On top of a robot arm, under the operator's eyes, one panel gathers the customer's connections and holds the end of the moving cable conduit.

x runs from the front end of the cover's flat top, y from its centre line.
- Flat top: 189 mm long, 52 mm wide in front and 66 mm at the rear.
- A steel bridge below has M3 threads at (16, ±7) and (180, 0). Its opening is bounded by arcs of 13.5 mm radius round x = 34 and 23 mm round x = 153, joined by tangents. All nuts must fit in it.
- To carry: conduit fitting M32 (locknut 43.9 mm over corners), at the rear near the elbow; user socket M20 (nut 26.6 mm); lamp, brake button and three air bulkheads, all M12 (nuts 16.2 mm; socket wrench 20 mm across); one M4 earth stud.
- Nuts are tightened on the bench.
- The conduit tugs at every move.
- 1,000 a year.

The locknut fits the bridge's opening only at its wide end, so the conduit goes to x = 153, with 1 mm to spare round the nut's corners. Everything else lines up ahead of it.

The M20 socket stands at 74 and the lamp at 47, in front where it is seen. Button and air bulkheads form a 20 mm square, at x = 97 and 117 and y = ±10. The 20 mm wrench then clears the next nut by 1.9 mm, and the nuts still pass the narrowing opening. The earth stud takes the free corner at (32, 3).

The outline follows the opening: arcs of 13 and 25 mm radius with common tangents, 178 mm long. It covers all three bridge screws and stays within the flat top.

I choose 5052 sheet, 3 mm thick, laser cut and powder coated on the front only. The back is masked and stays bare, as powder under the earth lug and the nuts would insulate them from the panel. It is light at the end of a fast arm, and the screws to the steel bridge take the conduit's tugging. Connector holes are 0.4 mm over the thread.

The model, in FreeCAD:

```python
"""User panel."""

import math
import FreeCAD as App
import Part
from FreeCAD import Vector


def pairs(*points):
    """Each point and its twin across the centre line."""
    return [(x, side * y) for x, y in points for side in (1, -1)]


CLEAR = {3: 3.4, 4: 4.5, 5: 5.5, 6: 6.6, 8: 9}
GLAND_M = 32
USER_M = 20
SMALL_M = 12
PANEL_T = 3
PANEL = (20, 13, 160, 25)
PANEL_SCREWS = [*pairs((16, 7)), (180, 0)]
PANEL_EARTH = (32, 3)
LAMP_AT, SOCKET_AT, TOP_GLAND_AT = (47, 0), (74, 0), (153, 0)
BUTTON_X, PANEL_PITCH = 97, 20  # button and air bulkheads stand on a square that leaves room for a socket wrench on each nut
(BUTTON_AT, TOP_AIR_4_AT), TOP_AIR_6_AT = pairs((BUTTON_X, PANEL_PITCH / 2)), pairs((BUTTON_X + PANEL_PITCH, PANEL_PITCH / 2))


def egg(x0, r0, x1, r1):
    """Two circles on the x axis with their common tangents."""
    s = (r0 - r1) / (x1 - x0)
    c = math.sqrt(1 - s * s)
    a, b = Vector(x0 + r0 * s, r0 * c, 0), Vector(x1 + r1 * s, r1 * c, 0)
    a_low, b_low = Vector(a.x, -a.y, 0), Vector(b.x, -b.y, 0)
    return Part.Face(Part.Wire([
        Part.Arc(a, Vector(x0 - r0, 0, 0), a_low).toShape(),
        Part.LineSegment(a_low, b_low).toShape(),
        Part.Arc(b_low, Vector(x1 + r1, 0, 0), b).toShape(),
        Part.LineSegment(b, a).toShape(),
    ]))


PANEL_HOLES = [(SOCKET_AT, USER_M), (TOP_GLAND_AT, GLAND_M), *((at, SMALL_M) for at in (LAMP_AT, BUTTON_AT, TOP_AIR_4_AT, *TOP_AIR_6_AT))]

part = egg(*PANEL).extrude(Vector(0, 0, PANEL_T))
holes = [Part.makeCylinder(size / 2 + 0.2, PANEL_T, Vector(*at, 0)) for at, size in PANEL_HOLES]
holes += [Part.makeCylinder(CLEAR[3] / 2, PANEL_T, Vector(*at, 0)) for at in PANEL_SCREWS]
holes.append(Part.makeCylinder(CLEAR[4] / 2, PANEL_T, Vector(*PANEL_EARTH, 0)))

result = part.cut(holes)
Part.show(result)
```
